We need the palm-side half of a robot hand's palm and wrist, ten a year. Datum: centre of the arm's face, x toward the arm, y toward the little finger, z toward the back.
- Back half: meets it at z = 4; M3 screws at (-61, 0) and (-17.5, ±17.5).
- Arm: 63 mm face, 31.5 mm recess, M6 on a 50 mm circle, 6 mm dowel at (0, 17.7, -17.7).
- Four finger bases: necks 11 wide, 14 high from z = -8, 3.4 between shoulders, on radius 159 about (52, -36), at 0, 10, 20 and 30° from -x.
- Thumb tenon: 11 x 10 x 5, foot at (-50.6, -32.8, -14.5), turned -8° about z. Beside it two 3 mm air tubes and a wiring plug, 5.7 x 3.2 end on, pass into the palm, where a 2.5 mm cable tie holds the wires.
- Circuit board: 23.5 x 47, underside centred at (-42.75, 6, -11); 2.2 mm tapping screws at (-51.25, -14), (-51.25, 26) and (-34.25, 6).
- Hose block: 33 x 15 face at (-56.5, 45.3, 1), turned -15° about z; 4 thick, with a tongue 2 thick that stands out 1.5 at each end, 1 behind the face.
- M5 socket: (-29.1, 36, -1), turned 30°.

Knock: 100 N upward at the knuckles.

Ten a year with this many odd-angled seats rules out a mould, so I print it in PA12 powder, tilted sideways by about 30°: laid level, the shallow belly would show its layers as steps. Walls are 3 mm, which fits the 3.4 mm between the finger bases' shoulders with 0.4 to spare. The finger slots are 11.4 wide and open at the seam, so the fingers drop in from above and the back half traps them.

A lip 1.3 thick and 1.5 high locates that half. The thumb's tenon sits in a socket with 0.2 mm play a side, on a floor that its screw clamps against. Posts and bosses rise from the belly for the closing screw and the board.

At the arm, the flange is 10 mm thick, with a 3 mm long spigot 31.1 across and a 9.2 mm hole for a steel sleeve round the lower M6. The knock puts about 8.4 N m on the neck at its screws. With a section modulus near 800 mm³ that is 10 to 11 MPa, well within PA12.

The part in CadQuery (millimetres):

```python
"""Palm shell."""

import math
import cadquery as cq

FLANGE_D, FLANGE_T = 63, 10
BOLT_CIRCLE = 50
LIMITER_D = 9  # a steel sleeve under each screw's head keeps the preload off the nylon
RECESS_D = 31.5
SPIGOT_L = 3
DOWEL_D = 6
DOWEL_SEAT = 5
DOWEL_ANGLE = 45
NECK_W, NECK_H, NECK_R, NECK_BLEND = 50, 22, 5, 3
NECK_POCKET = (24, 16)
WALL = 3
SEAM_Z, BACK_Z, BELLY_Z, KNUCKLE_Z = 4, 16, -22, -11
HEEL_X, HEEL_R = -26, 18
BACK_LINE = ((-115, 15.6), (-75, BACK_Z), (-20, 14))  # x and height
BELLY_LINE = ((-115, -23), (-55, BELLY_Z), (-20, -18.5))
THUMB_SIDE = ((-115, -48), (HEEL_X, -44))
LITTLE_SIDE = ((HEEL_X, 39), (-70, 53.5), (-115, 55))
FAN_CENTRE, KNUCKLE_R, FAN_STEP = (52, -36), 159, 10
BELLY_SLOPE = ((147, KNUCKLE_Z), (126, -17.5), (98, -23))  # radius from the fan's centre, height
BACK_EDGE_R, BELLY_EDGE_R, KNUCKLE_EDGE_R = 7, 12, 2.5
SCOOP_CORNER, SCOOP_Z, SCOOP_R = (-60, -18), -14.2, 6
LIP_T, LIP_H = 1.3, 1.5
SEAM_GROOVE = 0.5  # runs round palm, neck and flange
PLAY = 0.2  # on each side of a printed fit
LEAD_IN = 0.5
PALM_SCREW = (-61, 0)
NECK_SCREWS = ((-17.5, -17.5), (-17.5, 17.5))
SCREW_SEAT_Z, SCREW_L = -7.5, 16
SCREW_HOLE, SCREW_HEAD_BORE = 3.4, 6.2
POST_D = 7
POST_FOOT_D = 9.5
POST_SEAT_T = 2
THUMB_NOTCH_X, THUMB_NOTCH = -51, (9, 7)
THUMB_SOCKET_WALL, THUMB_LEAD_Y, THUMB_LEAD_WAY = 2, 11.3, (8, 4)  # the harness plug passes end on
WAY_EDGE_R = 1
FINGER_W, FINGER_T = 18, 15
FINGER_R = FINGER_W / 2
CROWN_Z = FINGER_T - FINGER_R
BASE_T = 3
FINGER_Z = -8
THUMB_AT, THUMB_YAW = (-56, -32, -14.5), 8
BASE_NECK_W = 11
BASE_H = 14
TENON_W, TENON_H, TENON_L, TENON_SEAT = 10, 11, 5, 2
TUBE_D = 3
DIGITS = ("index", "middle", "ring", "little", "thumb")
FINGERS = DIGITS[:4]
PORT_BLOCK_AT, PORT_BLOCK_YAW = (-56.5, 45.3, 1), -15  # middle of its outer face
PORT_BLOCK, PORT_BLOCK_RIM, CHEEK_BEHIND, CHEEK_T = (33, 4, 15), 1.5, 5, 13
LINK_SOCKET_AT, LINK_SOCKET_YAW = (-29.1, 36, -1), 30
LINK_SOCKET_D = 5
LINK_SOCKET_L = 7
LINK_SEAT_D = 9
LINK_SEAT_T = 3.5
BOARD_AT = (-42.75, 6, -11)
BOARD_HOLES = ((-8.5, -20), (-8.5, 20), (8.5, 0))
BOARD_BOSS_D = 5
BOARD_PILOT_D = 1.7
BOARD_PILOT_L = 5.7
SOCKETS = {"thumb": (8.5, -13, 90), "index": (8.5, 13, 90), "link": (1, 20.5, 0)}  # x, y and turn on the board
TIE_AT, TIE_POST, TIE_BAR_T = (BOARD_AT[0] + SOCKETS["thumb"][0], -22, 2), (8, 6), 2  # middle of its top
TIE_W = 2.5
TIE_T = 1
FAR = 100
PORT_BLOCK_FRAME = cq.Plane(PORT_BLOCK_AT, (1, 0, 0), (0, 0, 1)).rotated((0, 0, PORT_BLOCK_YAW))
LINK_SOCKET_SEAT = cq.Plane(
    LINK_SOCKET_AT,
    (0, 0, -1),
    (math.cos(math.radians(LINK_SOCKET_YAW)), math.sin(math.radians(LINK_SOCKET_YAW)), 0),
)  # z points out of the hand
THUMB_FRAME = cq.Plane(THUMB_AT, (1, 0, 0), (0, 0, 1)).rotated((0, 0, -THUMB_YAW))


def on_bolt_circle(angle):
    """A place on the flange face, as y and z; angle 0 is the top."""
    a = math.radians(angle)
    return (-BOLT_CIRCLE / 2 * math.sin(a), BOLT_CIRCLE / 2 * math.cos(a))


def from_fan(edge):
    """How far the middle of an edge is from the fan's centre, in plan."""
    p = edge.positionAt(0.5)
    return math.dist((p.x, p.y), FAN_CENTRE)


def palm_plan(inset, z, height):
    """The palm's outline at the seam, as a prism that stands on z."""
    plan = (
        cq.Workplane("XY", origin=(0, 0, z))
        .moveTo(*LITTLE_SIDE[-1])
        .lineTo(*THUMB_SIDE[0])
        .lineTo(*THUMB_SIDE[1])
        .lineTo(*LITTLE_SIDE[0])
        .threePointArc(*LITTLE_SIDE[1:])
        .close()
        .extrude(height)
        .edges("|Z")
        .edges(">X")
        .fillet(HEEL_R)
        .intersect(cq.Workplane("XY", origin=(*FAN_CENTRE, z)).circle(KNUCKLE_R).extrude(height))
    )
    if inset:
        plan = (
            plan.faces(">Z")
            .wires()
            .toPending()
            .offset2D(-inset, "intersection")
            .extrude(-height, combine=False)
        )
    return plan


def palm_body(inset):
    """The palm's skin, or with an inset the room inside it."""
    back, belly = [(x, z - inset) for x, z in BACK_LINE], [(x, z + inset) for x, z in BELLY_LINE]
    side_view = (
        cq.Workplane("XZ")
        .moveTo(*back[0])
        .threePointArc(back[1], back[2])
        .lineTo(*belly[2])
        .threePointArc(belly[1], belly[0])
        .close()
        .extrude(FAR, both=True)
    )
    body = (
        palm_plan(inset, -FAR, 2 * FAR)
        .intersect(side_view)
        .faces(">Z")
        .edges()
        .fillet(BACK_EDGE_R - inset)
    )
    body = (
        body.faces("<Z")
        .edges()
        .filter(lambda e: from_fan(e) < KNUCKLE_R - inset - 1)
        .fillet(BELLY_EDGE_R - inset)
    )
    # The belly rises toward the knuckles
    slope = [(r, z + inset) for r, z in BELLY_SLOPE]
    body = body.cut(
        cq.Workplane("XZ", origin=(*FAN_CENTRE, 0))
        .moveTo(*slope[0])
        .threePointArc(slope[1], slope[2])
        .lineTo(slope[2][0], -FAR)
        .lineTo(KNUCKLE_R + 5, -FAR)
        .lineTo(KNUCKLE_R + 5, slope[0][1])
        .close()
        .revolve(360, (0, 0), (0, 1))
    )
    if not inset:
        body = (
            body.faces("|Z")
            .edges()
            .filter(lambda e: from_fan(e) > KNUCKLE_R - 1)
            .fillet(KNUCKLE_EDGE_R)
        )
    # Scoop for the thumb
    scoop = (
        cq.Workplane("XY", origin=(SCOOP_CORNER[0] - inset + FAR / 2, SCOOP_CORNER[1] + inset - FAR / 2, SCOOP_Z + inset))
        .rect(FAR, FAR)
        .extrude(-FAR)
        .edges("|Z")
        .fillet(SCOOP_R + inset)
    )
    return body.cut(scoop)


def wrist_body():
    """Neck, flange and centring spigot."""
    neck = (
        cq.Workplane("YZ", origin=(-FLANGE_T, 0, 0))
        .rect(NECK_W, NECK_H)
        .extrude(HEEL_X - WALL / 2 + FLANGE_T)
        .edges("|X")
        .fillet(NECK_R)
    )
    spigot = cq.Workplane("YZ").circle(RECESS_D / 2 - PLAY).extrude(SPIGOT_L)
    limiters = (
        cq.Workplane("YZ")
        .pushPoints([on_bolt_circle(0), on_bolt_circle(180)])
        .circle(LIMITER_D / 2 + PLAY / 2)
        .extrude(-FLANGE_T)
    )
    return (
        cq.Workplane("YZ")
        .circle(FLANGE_D / 2)
        .extrude(-FLANGE_T)
        .edges("%CIRCLE")
        .chamfer(LEAD_IN)
        .union(neck)
        .faces("|X")
        .faces("<X[1]")
        .edges("%LINE")
        .fillet(NECK_BLEND)
        .union(spigot)
        .faces(">X")
        .edges()
        .chamfer(LEAD_IN)
        .cut(limiters)
    )


def above_seam():
    return cq.Workplane("XY", origin=(0, 0, SEAM_Z)).rect(4 * FAR, 4 * FAR).extrude(FAR)


def palm_half():
    """The hollow palm and wrist below the seam."""
    return palm_body(0).union(wrist_body()).cut(palm_body(WALL)).cut(above_seam())


def seam_groove():
    flange_w = 2 * math.sqrt((FLANGE_D / 2) ** 2 - SEAM_Z ** 2)
    neck_l, flange_l = WALL - HEEL_X, FLANGE_T + NECK_BLEND
    seam = cq.Workplane("XY", origin=(0, 0, SEAM_Z))
    return (
        seam.center(-1.5 * FAR, 0)
        .rect(3 * FAR, 3 * FAR)
        .extrude(-SEAM_GROOVE)
        .cut(palm_plan(SEAM_GROOVE, SEAM_Z - SEAM_GROOVE, SEAM_GROOVE))
        .cut(seam.center(-neck_l / 2, 0).rect(neck_l, NECK_W - 2 * SEAM_GROOVE).extrude(-SEAM_GROOVE))
        .cut(seam.center(-flange_l / 2, 0).rect(flange_l, flange_w - 2 * SEAM_GROOVE).extrude(-SEAM_GROOVE))
    )


def shell_openings():
    """What both shells leave free: the fingers' slots, the port block's seat and the pocket in the neck."""
    width, thick, high = PORT_BLOCK
    slots = (
        cq.Workplane("XY", origin=(*FAN_CENTRE, FINGER_Z))
        .polarArray(KNUCKLE_R - WALL / 2, 180, -FAN_STEP, len(FINGERS), fill=False)
        .rect(WALL + 1, BASE_NECK_W + 2 * PLAY)
        .extrude(BASE_H + PLAY)
    )
    block = cq.Workplane(PORT_BLOCK_FRAME).box(
        width + 2 * PLAY, 2 * (CHEEK_T - CHEEK_BEHIND + 1), high + 2 * PLAY
    )
    rim = (
        cq.Workplane(PORT_BLOCK_FRAME)
        .center(0, -thick / 2)
        .box(width + 2 * (PORT_BLOCK_RIM + PLAY), thick / 2 + 2 * PLAY, high + 2 * PLAY)
    )
    pocket = (
        cq.Workplane("YZ", origin=(-FLANGE_T, 0, 0))
        .rect(*NECK_POCKET)
        .extrude(HEEL_X - 2 * WALL + FLANGE_T)
        .edges("|X")
        .fillet(NECK_R - WALL)
    )
    return slots.union(block).union(rim).union(pocket)


def port_block_cheeks():
    """A frame behind the wall, grooved to hold the port block."""
    width, _, high = PORT_BLOCK
    return (
        cq.Workplane(PORT_BLOCK_FRAME)
        .center(0, CHEEK_T / 2 - CHEEK_BEHIND)
        .box(width + 2 * (PORT_BLOCK_RIM + WALL / 2), CHEEK_T, high + 2 * WALL)
        .intersect(palm_body(WALL / 3))
    )


def make_palm_shell():
    post = cq.Workplane("XY", origin=(*PALM_SCREW, BELLY_Z)).circle(POST_D / 2).extrude(SEAM_Z - BELLY_Z)
    post_foot = (
        cq.Workplane("XY", origin=(*PALM_SCREW, BELLY_Z))
        .circle(POST_FOOT_D / 2)
        .extrude(SCREW_SEAT_Z + POST_SEAT_T - BELLY_Z)
    )
    board_bosses = (
        cq.Workplane("XY", origin=BOARD_AT)
        .pushPoints(BOARD_HOLES)
        .circle(BOARD_BOSS_D / 2)
        .extrude(BELLY_Z - BOARD_AT[2])
    )
    thumb_socket = (
        cq.Workplane(THUMB_FRAME)
        .center(TENON_H / 2, 0)
        .rect(TENON_H + 2 * THUMB_SOCKET_WALL, TENON_W + 2 * THUMB_SOCKET_WALL)
        .extrude(TENON_L + TENON_SEAT)
    )
    link_seat = cq.Workplane(LINK_SOCKET_SEAT).circle(LINK_SEAT_D / 2).extrude(-LINK_SEAT_T)
    tie_post = (
        cq.Workplane("XY", origin=TIE_AT)
        .rect(*TIE_POST)
        .extrude(BELLY_Z - TIE_AT[2])
        .cut(
            cq.Workplane("XY", origin=(TIE_AT[0], TIE_AT[1], TIE_AT[2] - TIE_BAR_T))
            .rect(TIE_POST[0], TIE_W + 2 * PLAY)
            .extrude(-2 * TIE_T)
        )
    )
    fittings = (
        port_block_cheeks()
        .union(post)
        .union(post_foot)
        .union(board_bosses)
        .union(thumb_socket)
        .union(link_seat)
        .union(tie_post)
        .intersect(palm_body(WALL / 2))
        .cut(above_seam())
    )

    # Lip that locates the back shell
    lip = palm_plan(WALL - LIP_T, SEAM_Z, LIP_H).cut(palm_plan(WALL, SEAM_Z, LIP_H))
    shell = palm_half().cut(seam_groove()).union(fittings).union(lip).cut(shell_openings())

    # Thumb: the socket on whose floor its tenon is clamped, the notch for its tubes and the way for its harness
    tenon = (
        cq.Workplane(THUMB_FRAME)
        .center(TENON_H / 2, 0)
        .rect(TENON_H + 2 * PLAY, TENON_W + 2 * PLAY)
        .extrude(TENON_L)
    )
    tenon_screw = (
        cq.Workplane(THUMB_FRAME)
        .center(TENON_H / 2, 0)
        .circle(SCREW_HOLE / 2)
        .extrude(TENON_L + TENON_SEAT)
    )
    notch = (
        cq.Workplane("XZ", origin=(THUMB_NOTCH_X, THUMB_SIDE[1][1] + 2 * WALL, SEAM_Z))
        .rect(THUMB_NOTCH[0], 2 * THUMB_NOTCH[1])
        .extrude(4 * WALL)
        .edges("|Y")
        .fillet(TUBE_D)
    )
    lead_way = (
        cq.Workplane(THUMB_FRAME)
        .center(CROWN_Z, THUMB_LEAD_Y)
        .box(*THUMB_LEAD_WAY, 4 * WALL)
        .edges("|Z")
        .fillet(WAY_EDGE_R)
    )
    shell = shell.cut(tenon).cut(tenon_screw).cut(notch).cut(lead_way)

    # Seat of the signal socket
    shell = shell.cut(cq.Workplane(LINK_SOCKET_SEAT).circle(LINK_SEAT_D / 2).extrude(WALL))
    shell = shell.cut(cq.Workplane(LINK_SOCKET_SEAT).circle(LINK_SOCKET_D / 2 + PLAY).extrude(-LINK_SOCKET_L))

    # Screws, from the palm side
    screws = [PALM_SCREW, *NECK_SCREWS]
    screw_seats = cq.Workplane("XY", origin=(0, 0, SCREW_SEAT_Z))
    shell = shell.cut(screw_seats.pushPoints(screws).circle(SCREW_HOLE / 2).extrude(SCREW_L))
    shell = shell.cut(screw_seats.pushPoints(screws).circle(SCREW_HEAD_BORE / 2).extrude(-SCREW_L))
    shell = shell.cut(
        cq.Workplane("XY", origin=BOARD_AT)
        .pushPoints(BOARD_HOLES)
        .circle(BOARD_PILOT_D / 2)
        .extrude(-BOARD_PILOT_L)
    )
    return (
        shell.copyWorkplane(cq.Workplane("YZ"))
        .pushPoints([on_bolt_circle(180 + DOWEL_ANGLE)])
        .cskHole(DOWEL_D + 2 * PLAY, DOWEL_D + 2 * (PLAY + LEAD_IN), 90, DOWEL_SEAT)
    )


result = make_palm_shell()
```
